- First reduction gear after the motor of a micro servo: it takes the drive from one pinion and passes it to a larger wheel lower down.
- Datum: running surface z = 0; cover above at z = 1.46.
- Turns on a fixed hardened pin, 0.48 mm.
- Input: 9-tooth pinion, module 0.12, 25 degrees, 1.98 mm away, z = 0.75 to 1.33. Reduction 24:9.
- Output: 46-tooth wheel, module 0.12, 3.36 mm away, z = 0.1 to 0.55. Reduction 46:10.
- Cover wall: 1.62 mm from the pin's axis.
- 18,750 rpm unloaded; about 2.5 mN m at stall. Greased for life, with some grit possible.
- Quantity: 5,000 a year.

The two meshes lie at different heights, so the gear is a 24-tooth wheel above a 10-tooth pinion. At module 0.12 there is no room to join two pieces: between the pinion's root and the bore only 0.24 mm of metal remains. Both are therefore moulded as one from stainless 420 powder and hardened.

The bore is drilled to 0.5 mm after sintering, and the ends are ground to length. The gear is 1.38 mm long, which leaves 0.08 mm of end play.

At this speed a wheel face rubbing on the cover would waste torque. A 1.6 mm boss stands 0.1 mm above the wheel and takes the contact at a small radius. Below, a plain hub does the same and keeps the pinion's teeth 0.05 mm off the running surface.

The pinion has positive profile shift, which thickens its teeth at the root.

The model, in FreeCAD:

```python
"""Gear 1."""

import math
import FreeCAD as App
import Part
from FreeCAD import Vector

MESHES = [
    (0.12, 9, 24, 0.3, 0, 0.03),  # motor to gear 1
    (0.12, 10, 46, 0.35, 0, 0.03),  # gear 1 to gear 2
]
PRESSURE_ANGLE, ROOT_CLEARANCE = 25, 0.03
PINION_ADDENDUM, WHEEL_ADDENDUM, ROOT_FILLET = 0.9, 1.05, 0.35  # in modules
SHORT_BORE = 0.5
GEARS = {
    1: (SHORT_BORE, (0.78, 1.28), (0.05, 0.78), (0, 1.38)),
}
HUB_STEP, THRUST_BOSS_D, BORE_CHAMFER = 0.015, 1.6, 0.08  # hubs stay under the pinion's root; the boss keeps a fast wheel off the case


def polar(r, angle):
    return Vector(r * math.cos(math.radians(angle)), r * math.sin(math.radians(angle)), 0)


def involute(angle):
    return math.tan(angle) - angle


def mesh_teeth(mesh):
    """For pinion and wheel: module, teeth, tooth thickness, root radius and tip radius."""
    module, z1, z2, shift, thin_1, thin_2 = MESHES[mesh]
    pressure, centres = math.radians(PRESSURE_ANGLE), module * (z1 + z2) / 2
    wheel_shift = -shift
    tip_1, tip_2 = module * (z1 / 2 + shift + PINION_ADDENDUM), module * (z2 / 2 + wheel_shift + WHEEL_ADDENDUM)
    thickness = lambda x: module * (math.pi / 2 + 2 * x * math.tan(pressure))
    return ((module, z1, thickness(shift) - thin_1, centres - tip_2 - ROOT_CLEARANCE, tip_1),
            (module, z2, thickness(wheel_shift) - thin_2, centres - tip_1 - ROOT_CLEARANCE, tip_2))


def toothed_prism(module, teeth, thickness, root, tip, z0, z1):
    """Involute spur teeth, with a tooth on +x; below the base circle the flanks are radial."""
    pressure = math.radians(PRESSURE_ANGLE)
    base = module * teeth / 2 * math.cos(pressure)
    half_gap = lambda r: 180 / teeth - math.degrees(thickness / (module * teeth) + involute(pressure) - involute(math.acos(min(1, base / r))))
    top = tip + ROOT_CLEARANCE
    radii = [root + (top - root) * k / 8 for k in range(9)]
    points = [polar(r, half_gap(r)) for r in radii]
    flank = Part.BSplineCurve()
    flank.interpolate(points)

    # root fillet, tangent to the floor and the flank
    corner = points[0]
    radius = min(ROOT_FILLET * module, 2 * corner.y / 2.1)
    centre = Vector(corner.x + radius, 0, 0)
    for _ in range(20):
        u = flank.parameter(centre)
        centre.y += (flank.value(u) - centre).Length - radius
    u = flank.parameter(centre)
    end = flank.value(u)
    start = Vector(corner.x, centre.y, 0)
    middle = (start - centre) + (end - centre)
    middle.normalize()
    fillet = Part.Arc(start, centre + middle * radius, end).toShape()
    side = flank.toShape(u, flank.LastParameter)

    floor = Part.LineSegment(Vector(start.x, -start.y, 0), start).toShape()
    outer = points[-1]
    cap = Part.Arc(outer, Vector(top, 0, 0), Vector(outer.x, -outer.y, 0)).toShape()
    other_side, other_fillet = [e.mirror(Vector(0, 0, 0), Vector(0, 1, 0)) for e in (side, fillet)]
    outline = Part.Wire([floor, fillet, side, cap, other_side, other_fillet])
    gap = Part.Face(outline).extrude(Vector(0, 0, z1 - z0))

    gaps = [gap.rotated(Vector(0, 0, 0), Vector(0, 0, 1), 360 / teeth * k) for k in range(teeth)]
    prism = Part.makeCylinder(tip, z1 - z0).cut(gaps)
    return prism.rotated(Vector(0, 0, 0), Vector(0, 0, 1), 180 / teeth).translated(Vector(0, 0, z0))


def gear_blank(n):
    """Wheel, pinion and thrust hub, from z = 0 at the hub's lower end."""
    bore, wheel, pinion, hub = GEARS[n]
    pinion_teeth, wheel_teeth = mesh_teeth(n)[0], mesh_teeth(n - 1)[1]
    root = pinion_teeth[3]
    boss = Part.makeCylinder(THRUST_BOSS_D / 2, hub[1] - wheel[0], Vector(0, 0, wheel[0]))
    core = Part.makeCylinder(root - HUB_STEP, hub[1])
    blank = boss.multiFuse([core, toothed_prism(*wheel_teeth, *wheel), toothed_prism(*pinion_teeth, *pinion)])
    return blank.cut(Part.makeCylinder(bore / 2, hub[1])).removeSplitter()


n = 1

bore = GEARS[n][0]
gear = gear_blank(n)
bore_rims = [e for e in gear.Edges
             if isinstance(e.Curve, Part.Circle) and abs(e.Curve.Radius - bore / 2) < 1e-5]
gear = gear.makeChamfer(BORE_CHAMFER, bore_rims)

result = gear
Part.show(result)
```
